A sliding wedge presses a heat sink against the inside of a round housing. We need the fixed slope that this wedge climbs. It has to bridge the power modules and touch only its two supports.

Lengths run aft from the rear face of an upright plate; heights are above the housing's axis.

- The plate takes two M8 screws from its front, at heights of 45 and 75 mm.
- A pillar ends at height 30 mm, 219.5 mm aft, with an M8 thread in its top.
- An end cap closes the space at 230 mm.
- The wedge is 20 mm wide and 180 mm long, with a 10 degree underside. Drawn up, it touches the plate at height 90 mm. Slack, it sits 12 mm further aft.
- Capacitors leave 23 mm of width. Leads run below height 24 mm.

The wedge presses down with 2 kN, spread from 50 to 180 mm aft. Dry air, warm. Two a year.

This is a short beam on two supports with a sloping top. Aluminium 6061-T6 is ample: with 2 kN spread over 130 mm on a 219.5 mm span, bending is about 77 N m. The beam is about 40 mm deep at mid-span, so the stress there is near 14 MPa. It peaks near 18 MPa about 155 mm aft, where 63 N m meets a depth of only 33 mm.

It is milled from plate of its own 20 mm width, which matches the wedge and leaves 1.5 mm to the capacitors on each side.

The slope starts at height 90 mm at the plate and falls at 10 degrees. It runs for 193 mm, so the wedge is still fully carried when slack, 192 mm aft. There the top levels out at height 56 mm, with a 10 mm radius in the corner.

The underside lies at 30 mm, level with the pillar and clear of the leads. A 9 mm hole through the flat tail takes the pillar's screw. Two blind M8 threads, 15.5 mm deep, take the plate's screws. The tail ends 3 mm short of the cap.

The model, in FreeCAD:

```python
"""Wedge ramp. It bridges the modules from chassis plate to pillar, and hands the wedge's push to both ends of the heat sink.

x runs aft, with the plate's rear face at x = 184 (PLATE_Y); y is the height above the housing's axis, and z runs across the width.
"""

import FreeCAD as App
import Part
from FreeCAD import Vector
import math

HULL_REAR = 490
SEAL_L = 35
CAP_LAND = 41
CAP_L = CAP_LAND + SEAL_L
CAP_FACE_Y = HULL_REAR - CAP_L
SINK_L = 230
PLATE_Y = CAP_FACE_Y - SINK_L
RAMP_FOOT, RAMP_TAIL, RAMP_TOP, RAMP_ANGLE, RAMP_SCREWS, RAMP_PILLAR_Y = 30, 56, 90, 10, (45, 75), 403.5
WEDGE_W = 20
PITCH = {3: 0.5, 4: 0.7, 5: 0.8, 6: 1, 8: 1.25, 10: 1.5, 12: 1.75, 16: 2}
CLEAR = {3: 3.4, 4: 4.5, 5: 5.5, 6: 6.6, 8: 9, 10: 11, 12: 13.5, 16: 17}
TAP_DRILL = {3: 2.5, 4: 3.3, 5: 4.2, 6: 5, 8: 6.8, 10: 8.5, 12: 10.2}
DRILL_POINT = 0.3


def tan(degrees):
    return math.tan(math.radians(degrees))


def pilot_depth(size, depth):
    return depth + 3 * PITCH[size]


def tapped(size, depth):
    """A blind tapped hole that runs aft from x = 0."""
    r, floor = TAP_DRILL[size] / 2, pilot_depth(size, depth)
    aft = Vector(1, 0, 0)
    thread = Part.makeCylinder(size / 2, depth + 1, Vector(-1, 0, 0), aft)
    pilot = Part.makeCylinder(r, floor, Vector(0, 0, 0), aft)
    point = Part.makeCone(r, 0, 2 * r * DRILL_POINT, Vector(floor, 0, 0), aft)
    return thread.multiFuse([pilot, point]).removeSplitter()


SINK_TAP = 15.5
RAMP_END = CAP_FACE_Y - 3

knee = PLATE_Y + (RAMP_TOP - RAMP_TAIL) / tan(RAMP_ANGLE)
corners = [(PLATE_Y, RAMP_FOOT), (RAMP_END, RAMP_FOOT), (RAMP_END, RAMP_TAIL), (knee, RAMP_TAIL), (PLATE_Y, RAMP_TOP)]
points = [Vector(x, y, -WEDGE_W / 2) for x, y in corners]
ramp = Part.Face(Part.makePolygon(points + points[:1])).extrude(Vector(0, 0, WEDGE_W))
knee_edges = [e for e in ramp.Edges if e.CenterOfMass.distanceToPoint(Vector(knee, RAMP_TAIL, 0)) < 0.01]
ramp = ramp.makeFillet(10, knee_edges)

for w in RAMP_SCREWS:
    ramp = ramp.cut(tapped(8, SINK_TAP).translated(Vector(PLATE_Y, w, 0)))
ramp = ramp.cut(Part.makeCylinder(CLEAR[8] / 2, RAMP_TAIL - RAMP_FOOT + 2, Vector(RAMP_PILLAR_Y, RAMP_FOOT - 1, 0), Vector(0, 1, 0)))

result = ramp
Part.show(result)
```
